A spray gun hangs on a 16 mm stainless rod in front of a robot's tool face, and this piece joins the two. The tool face is ISO 9409-1-40-4-M6: a 25 mm recess, 5 mm deep, centres the tool, four M6 threads lie on a 40 mm circle, and a 6 mm pin on the same circle, midway between two threads, sets its angle. The load is 80 N across the rod, 130 mm from the face. Paint and solvent land on it and are wiped off daily. One goes on each robot, 300 a year.

The rod is stainless and must stay square to the face, so I turn a flange from 304 bar and weld the rod into it.

A 4 mm spigot fits the 25 mm recess. The plate is 54 mm across and 8 mm thick, with four 6.6 mm holes and a reamed 6 mm hole for the pin. A 24 mm hub rises to 22 mm above the face. The rod slides 22 mm into its 16 mm bore, down to a ledge where the bore narrows to 14 mm, so it is straight and at the right depth before welding. The M6 heads stay 3 mm clear of the hub.

At the foot of the hub, 80 N × 122 mm over 1,090 mm³ gives 9 MPa. The rod itself sees 80 × 108 / 402 = 21 MPa where it leaves the hub. Tumbling takes off the sharp edges that a wiping hand would meet.

The part in build123d (millimetres):

```python
"""Rod flange."""

import math
from typing import NamedTuple
from build123d import *

FLANGE_X = 125  # wrist centre to the tool flange
FIT = 0.03  # play of a pilot in its seat
GRIP = 0.02
PITCH = {3: 0.5, 4: 0.7, 5: 0.8, 6: 1, 8: 1.25, 10: 1.5, 12: 1.75, 14: 1.5, 16: 2, 36: 1.5}
CLEAR = {3: 3.4, 4: 4.5, 5: 5.5, 6: 6.6, 8: 9, 10: 11, 12: 13.5, 16: 18}
UP = (0, 0, 1)
FRONT = (1, 0, 0)


class Holes(NamedTuple):
    """A pattern of holes that go down from a face: drilled, reamed or tapped."""

    face: Plane
    points: list
    d: float
    depth: float
    kind: str = "drilled"
    blind: bool = False
    sink: tuple = ()  # diameter and height of a counterbore or spot face above the face


def face_at(x, y, z, normal):
    return Plane((x, y, z), x_dir=UP if normal[0] else FRONT, z_dir=normal)


def level(z, normal=UP):
    return face_at(0, 0, z, normal)


def polar(radius, angle):
    return radius * math.cos(math.radians(angle)), radius * math.sin(math.radians(angle))


def ring(circle, count, start=None):
    """Points on a bolt circle, by default to both sides of x."""
    return [polar(circle / 2, (180 / count if start is None else start) + 360 * k / count) for k in range(count)]


def rounded(corners, inset=0):
    """The face inside corners (x, y) or (x, y, radius), counter-clockwise, drawn in by inset."""
    points, bends = [Vector(*c[:2]) for c in corners], []
    for k, point in enumerate(points):
        before, after = (point - points[k - 1]).normalized(), (points[(k + 1) % len(points)] - point).normalized()
        turn = math.atan2(before.cross(after).Z, before.dot(after))
        inward = Vector(-(before + after).Y, (before + after).X).normalized()
        point, side = point + inward * (inset / math.cos(turn / 2)), math.copysign(1, turn)
        radius = max(corners[k][2] - side * inset, 1) if len(corners[k]) > 2 else 0
        reach = radius * math.tan(abs(turn) / 2)
        bends.append((point - before * reach, point + inward * (side * radius * (1 / math.cos(turn / 2) - 1)), point + after * reach))
    edges = []
    for (start, middle, end), following in zip(bends, bends[1:] + bends[:1]):
        if (end - start).length > 1e-6:
            edges.append(Edge.make_three_point_arc(start, middle, end))
        if (following[0] - end).length > 1e-6:
            edges.append(Edge.make_line(end, following[0]))
    return Face(Wire(edges))


def turned(profile, at=Plane.XY, mode=Mode.ADD):
    """Revolves the corners (radius, z) about the plane's z."""
    revolve(Location(at) * Rot(90, 0, 0) * rounded(profile), Axis(at.origin, at.z_dir), mode=mode)


def places(holes, lift=0):
    return [Location(holes.face) * Pos(x, y, lift) for x, y in holes.points]


def core_size(d):
    return round(round((d - PITCH[d]) / 0.05) * 0.05, 2)


def drill_size(holes):
    if holes.kind == "tapped":
        return core_size(holes.d)
    return round(holes.d) - 0.25 if holes.kind == "reamed" else holes.d


def drilled_depth(holes):
    """A blind hole is drilled on past its thread or its reamed length."""
    return holes.depth + {"tapped": 3 * PITCH.get(holes.d, 0), "reamed": 1.5, "drilled": 0}[holes.kind] * holes.blind


def drill(*patterns):
    for holes in patterns:
        r, profile = holes.d / 2, [(0, 0), (0, -holes.depth), (holes.d / 2, -holes.depth), (holes.d / 2, 0)]
        if holes.blind:
            core, deep = drill_size(holes) / 2, drilled_depth(holes)
            profile[1:2] = [(0, -deep - 0.6 * core)] + [(core, -deep), (core, -holes.depth)] * (core < r)
        if holes.sink:
            profile = [(0, holes.sink[1]), *profile[1:], (holes.sink[0] / 2, 0), (holes.sink[0] / 2, holes.sink[1])]
        with BuildPart() as cutter:
            turned(profile)
        with Locations(*places(holes)):
            add(cutter.part, mode=Mode.SUBTRACT)


def clearance(face, points, m, depth, sink=()):
    return Holes(face, points, CLEAR[m], depth, sink=sink)


J6_X = 111  # the reducer's output face
FLANGE_T = FLANGE_X - J6_X
FLANGE_PILOT = 50
FLANGE_RECESS = 25
FLANGE_CIRCLE = 40
FLANGE_DOWEL = 6
FLANGE_PIN = Holes(level(FLANGE_T), [(FLANGE_CIRCLE / 2, 0)], FLANGE_DOWEL - GRIP, 7, "reamed", True)
ROD_D = 16
ROD_FLANGE_T = 8
ROD_HUB = (24, 22)
ROD_HOLES = clearance(level(ROD_FLANGE_T), ring(FLANGE_CIRCLE, 4), 6, ROD_FLANGE_T)
ROD_PIN = Holes(level(ROD_FLANGE_T), FLANGE_PIN.points, FLANGE_DOWEL, ROD_FLANGE_T, "reamed")


def spigot(d, z, height, play=FIT):
    """Corners of a pilot that stands up from z, with its lead-in."""
    r = (d - play) / 2
    return [(r, z), (r, z + height - math.copysign(0.5, height)), (r - 0.5, z + height)]


def rod_flange_profile():
    """The rod is welded into its hub.."""
    rim, r, (hub_d, top) = FLANGE_PILOT / 2 + 2, ROD_D / 2, ROD_HUB
    outside = [*spigot(FLANGE_RECESS, 0, -4)[::-1], (rim, 0), (rim, ROD_FLANGE_T), (hub_d / 2, ROD_FLANGE_T), (hub_d / 2, top)]
    return [(r - 1, -4), *outside, (r + 0.5, top), (r, top - 0.5), (r, 0), (r - 1, 0)]


with BuildPart() as piece:
    turned(rod_flange_profile())
    drill(ROD_HOLES, ROD_PIN)

result = piece.part
```
